A folding drone arm is pulled shut by a hooked lever, and this pin is what the lever hooks onto. It sits in a 6.0 mm bore through an aluminium lug 15.6 mm high; the lever's two cheeks straddle the lug, 16 mm apart inside and 30 mm over the outside, and each has a notch 6.8 mm wide with R2.4 in its corner. At full thrust the lever pulls with 0.8 kN, square to the pin; as the joint wears, the hooking point must be movable by at least 0.3 mm either way with a screwdriver, after which an M4 set screw in the lug holds the pin. It works in rain, and 480 a year are required.

Turning an eccentric is the smallest way to move a hooking point, so the pin's ends stand 0.4 mm off the axis of its middle. Half a turn covers 0.8 mm.

The middle is 5.97 mm in diameter and 15.6 mm long, which gives 0.03 mm of play in the bore. The ends are 5 mm in diameter and bring the length to 30 mm, flush with the lever. They reach 2.5 + 0.4 = 2.9 mm from the middle's axis, less than its radius of 2.985 mm, so the finished pin slides into the lug from either side.

Each cheek puts 400 N on an end, about 3.7 mm from the lug. That bends the 5 mm section with 400 × 3.7 / 12.3 = 120 MPa, modest for pre-hardened 42CrMo4, and leaves room for the force of shutting the lever.

The middle is turned and the eccentric ends are milled. One end has a slot, 1 mm wide and 1.5 mm deep. Nickel plating keeps off rust.

The model, in CadQuery:

```python
"""Lock pin. Its ends stand off the axis of its middle, and one has a slot for a screwdriver."""

import cadquery as cq

LUG_H = 15.6
LOCK_D = 5
LOCK_SEAT = 6
LOCK_THROW = 0.4
LEVER_W = 30
RUNNING = 0.03
DRIVER_SLOT = (1, 1.5)  # width, depth


def driver_slot():
    return cq.Workplane("XY").rect(DRIVER_SLOT[0], 20).extrude(-DRIVER_SLOT[1])


pin = (
    cq.Workplane("XY")
    .circle((LOCK_SEAT - RUNNING) / 2)
    .extrude(LUG_H / 2, both=True)
    .union(
        cq.Workplane("XY")
        .center(0, LOCK_THROW)
        .circle(LOCK_D / 2)
        .extrude(LEVER_W / 2, both=True)
    )
    .cut(driver_slot().translate((0, 0, LEVER_W / 2)))
)

result = pin
```
